The shaft carries a vehicle's wheel and is turned by a gear inside an oil-filled box. Datum: the gear-side face of a loose spacer on the shaft, plus toward the wheel; mm.

- Spacer 0 to 5, then a double row bearing, bore 40, to 35.2, pressed on from the wheel's end. Outward thrust of 4 kN goes through the spacer.
- Seal for a 40 journal, 36.2 to 43.2.
- Gear, 0 to −30.6: broached bore, 36 teeth, module 1.25, 25°, 43 inside, 47.9 outside.
- Tail bearing, bore 40, −30.6 to −48.6, sliding; a wall at −49.6.
- Wheel hub: spline ANSI B92.1 24/48, 35 teeth, ending just beyond 105. Castle nut M30 x 2 with split pin pulls it inward against the shaft.
- 1,765 N m peak; 5 kN across the shaft at 78; 4 kN sideways at the tyre, 381 from the axis.
- Mud and water outside.
- 4,800 yearly.

Everything slides on from the ends, so apart from two grooves the diameters step down both ways from the 47.5 mm gear spline. Its outer end is the shoulder that pushes on the spacer.

The shaft is 42CrMo4, turned and threaded, with hobbed splines. It is induction hardened for the seal and splines, ground, and blackened.

The bearing seat is 40.012 mm. The seal land beyond it is 39.97 mm, so the bearing passes without scoring it. The tail is also 39.97 mm, to slide.

The wheel spline starts at a 34.6 mm neck, where the hob can run out. The neck flares at a 21 mm radius up to the seal journal, and the nut pulls the hub onto that flare. The contact there is narrow, so the hub must be hard. At the neck, 1,765 N m gives 217 MPa in torsion, and 4 × 381 + 5 × 18 = 1,614 N m gives 397 MPa in bending.

A cross hole takes the split pin.

CAD program (CadQuery, mm):

```python
"""Output shaft."""

from math import acos, cos, pi, radians, sin, tan
import cadquery as cq

HUB_WIDTH = 30  # of the gear, over its shoulders
END_FLOAT = 0.3  # at each shoulder
EDGE, ROOT = 1, 0.8  # chamfer on turned corners, and radius at the foot of a shoulder
SPLINE_ANGLE = 25
WHEEL_SPLINE, WHEEL_SPLINE_D = (1, 35, 1.1), 38.1  # so shifted, its flanks come within 0.04 mm of ANSI B92.1 24/48, 30 deg, 35 teeth, for the wheel hub
GEAR_SPLINE = (1.25, 36, 0)
WHEEL_SPLINE_END, SHAFT_TIP = 105, 140
NECK_D, NECK_AT, FLARE_R = 34.6, 60, 21  # the flare starts at the spline's root, so that the hob runs out over it
THREAD_D = 30
THREAD_RELIEF_D, THREAD_RELIEF = 27, 4  # with a full radius at its floor
PIN_HOLE_D, PIN_HOLE_MOUTH, PIN_HOLE_BACK, PIN_HOLE_ANGLE = 5, 7, 7, 20  # for the nut's split pin
SHAFT_CENTRE = (3, 7, 7)
GEAR_SPACER = (40.1, 52, 5)
BALL = (40, 80, 18)  # only the bore is used here, and both of the shaft's bearings share it
MAIN = (40, 80, 30.2)  # 3208-2RS, double row angular contact
TAIL = (40, 80, 18, 49.5, 54)  # NJ208
SHAFT_TIGHT = 0.012
SLIP = 0.03


def polar(r, angle):
    return r * cos(angle), r * sin(angle)


def involute(angle):
    return tan(angle) - angle


GEAR_SPLINE_LENGTH = HUB_WIDTH + END_FLOAT
SHAFT_TAIL = GEAR_SPLINE_LENGTH + TAIL[2]
MAIN_END = GEAR_SPACER[2] + MAIN[2]  # beyond it the shaft is a sliding fit, so that the bearing doesn't score the seal's land
PRESS_JOURNAL = BALL[0] + SHAFT_TIGHT
SLIP_JOURNAL = BALL[0] - SLIP


def turned(profile):
    """A profile of (radius, z), revolved about Z."""
    return cq.Workplane("XZ").polyline(profile).close().revolve(360, (0, 0, 0), (0, 1, 0))


def centre_cut(pilot, mouth, depth):
    """A centre hole from Z = 0 down, with its countersink and the drill's point."""
    return turned([
        (0, 0), (mouth / 2, 0), (pilot / 2, (pilot - mouth) / 2 / tan(radians(30))),
        (pilot / 2, -depth), (0, -depth - pilot / 2 * tan(radians(20)))])


def tip_d(module, teeth, shift=0):
    return module * (teeth + 2 + 2 * shift)


def half_tooth(r, module, teeth, shift):
    """Half the angle that an involute tooth takes up at radius r."""
    a = radians(SPLINE_ANGLE)
    roll = acos(min(1, module * teeth / 2 * cos(a) / r))
    return (pi / 2 + 2 * shift * tan(a)) / teeth + involute(a) - involute(roll)


def tooth_gap(module, teeth, shift, start, end):
    """One gap of a hobbed spline, on +X."""  # without the radius that the hob leaves at the root
    tip = tip_d(module, teeth, shift) / 2
    radii = [tip + module * k for k in (-2.25, -1.9, -1.5, -1, -0.5, 0.05)]
    flank = [polar(r, pi / teeth - half_tooth(r, module, teeth, shift)) for r in radii]
    opposite = [(x, -y) for x, y in reversed(flank)]
    return (
        cq.Workplane("XY", origin=(0, 0, start))
        .spline(flank)
        .lineTo(tip + module, 0)
        .lineTo(*opposite[0])
        .spline(opposite)
        .close()
        .extrude(end - start)
    )


WHEEL_R, GEAR_R, LEAD = WHEEL_SPLINE_D / 2, tip_d(*GEAR_SPLINE) / 2, 2 * EDGE
SHAFT_PROFILE = [  # the gear spline's ends trap the shaft: outward against the gear spacer, inward against the tail race's flange
    (0, SHAFT_TIP),
    (THREAD_D / 2 - LEAD, SHAFT_TIP), (THREAD_D / 2, SHAFT_TIP - LEAD), (THREAD_D / 2, WHEEL_SPLINE_END),
    (WHEEL_R - LEAD, WHEEL_SPLINE_END), (WHEEL_R, WHEEL_SPLINE_END - LEAD), (WHEEL_R, NECK_AT),
    (SLIP_JOURNAL / 2, NECK_AT - LEAD), (SLIP_JOURNAL / 2, MAIN_END + EDGE), (PRESS_JOURNAL / 2, MAIN_END), (PRESS_JOURNAL / 2, 0),
    (GEAR_R, 0), (GEAR_R, EDGE - GEAR_SPLINE_LENGTH), (GEAR_R - EDGE, -GEAR_SPLINE_LENGTH),
    (SLIP_JOURNAL / 2, -GEAR_SPLINE_LENGTH), (SLIP_JOURNAL / 2, EDGE - SHAFT_TAIL), (SLIP_JOURNAL / 2 - EDGE / 2, -SHAFT_TAIL),
    (0, -SHAFT_TAIL)]
FEET = [(THREAD_D / 2, WHEEL_SPLINE_END), (PRESS_JOURNAL / 2, 0), (SLIP_JOURNAL / 2, -GEAR_SPLINE_LENGTH)]


def at_foot(edge):
    return edge.geomType() == "CIRCLE" and any(
        abs(edge.radius() - r) < 1e-4 and abs(edge.Center().z - z) < 1e-4 for r, z in FEET)


shaft = turned(SHAFT_PROFILE).edges().filter(at_foot).fillet(ROOT)

# thread relief
relief_floor = (THREAD_RELIEF_D + THREAD_RELIEF) / 2
shaft = shaft.cut(
    cq.Workplane("XZ")
    .pushPoints([(WHEEL_R, WHEEL_SPLINE_END + THREAD_RELIEF / 2)])
    .slot2D(2 * (WHEEL_R - relief_floor) + THREAD_RELIEF, THREAD_RELIEF)
    .revolve(360, (0, 0, 0), (0, 1, 0))
)

# neck
shaft = shaft.cut(
    cq.Workplane("XZ")
    .pushPoints([(NECK_D / 2 + FLARE_R, NECK_AT)])
    .circle(FLARE_R)
    .revolve(360, (0, 0, 0), (0, 1, 0))
)

# centres
centre = centre_cut(*SHAFT_CENTRE)
shaft = shaft.cut(centre.translate((0, 0, SHAFT_TIP)))
shaft = shaft.cut(centre.rotate((0, 0, 0), (1, 0, 0), 180).translate((0, 0, -SHAFT_TAIL)))

# split pin hole, countersunk at both ends
for angle in (PIN_HOLE_ANGLE, PIN_HOLE_ANGLE + 180):
    x, y = polar(THREAD_D / 2, radians(angle))
    mouth = cq.Plane(origin=(x, y, SHAFT_TIP - PIN_HOLE_BACK), xDir=(0, 0, 1), normal=(x, y, 0))
    shaft = shaft.copyWorkplane(cq.Workplane(mouth)).cskHole(PIN_HOLE_D, PIN_HOLE_MOUTH, 90, THREAD_D / 2)

# splines
for spline, start, end in ((WHEEL_SPLINE, NECK_AT, WHEEL_SPLINE_END), (GEAR_SPLINE, -GEAR_SPLINE_LENGTH, 0)):
    teeth = spline[1]
    gap = tooth_gap(*spline, start, end).val()
    gaps = cq.Workplane("XY").polarArray(0, 180 / teeth, 360, teeth).eachpoint(lambda loc: gap.moved(loc))
    shaft = shaft.cut(gaps)

result = shaft
```
